- Two roof plates over a robot's electronics meet at a 1 mm gap. This part closes the gap from below and props the front plate's edge; that plate lifts off for service.
- Datum: the gap's centre line and the plates' underside.
- The part spans between two steel side walls, 352 mm apart inside.
- It holds a foam strip, 352 mm long, 10 mm wide and 8 mm thick when free, pressed against both plates.
- Room: 28 mm to the front, 18 mm to the rear, and 10 mm down to the top of a sheet-metal rim. On each side wall an M4 nut stands 2 mm proud, 5 mm behind the gap's centre line; its top is 8 mm below the plates.
- Load from the front plate: at worst 54 N at 118 mm to each side of the middle.
- Drips of disinfectant run along the gap from above.
- Quantity: 1,000 a year.

It has to be a beam and a gasket holder in 10 mm of height, and in 8 mm over the nuts at its ends. A channel, open upward, does both: 24 mm wide, 7 mm high, from 1.2 mm DC01, laser cut and bent twice. It is painted after welding, since disinfectant rusts bare DC01.

The flanges give it its strength. With 54 N at 58 mm from each end the moment is 3,130 N·mm. On the channel's 30 mm³ that is about 105 MPa; a flat strip of the same sheet has 5.8 mm³ and would see 540 MPa and bend for good.

Inside it is 5.8 mm deep, so the 8 mm foam is squeezed by about a quarter when the plates lie on the flanges. The flanges also stop the plate, so its weight can't crush the foam further. The 352 mm length meets both side walls, where it is welded. It leaves 3 mm to the rim below, and 1 mm to the nuts on the side walls.

The part in CadQuery (millimetres):

```python
"""Seam channel. It holds the gasket under the seam, and props the front plate's rear edge.
y = 0 is the gap's centre line; z = 0 is the channel's underside, 7 mm below the plates' underside."""

import cadquery as cq

SKIN = 1.2
SHEET = 2
WIDTH = 360
SIDE = WIDTH / 2
PLINTH_SIDE = SIDE - SHEET
SEAM_CHANNEL, SEAM_GASKET = (24, 7), (2 * (PLINTH_SIDE - SHEET), 10, 8)  # they close the seam between the plates from below

length = SEAM_GASKET[0]
width, depth = SEAM_CHANNEL

# the trough inside the folded sheet, bent with inner radius SKIN
trough = (
    cq.Workplane("XY", origin=(0, 0, SKIN))
    .box(length, width - 2 * SKIN, depth, centered=(True, True, False))
    .edges("|X and <Z")
    .fillet(SKIN)
)

channel = (
    cq.Workplane("XY")
    .box(length, width, depth, centered=(True, True, False))
    .edges("|X and <Z")
    .fillet(2 * SKIN)
    .cut(trough)
)

result = channel
```
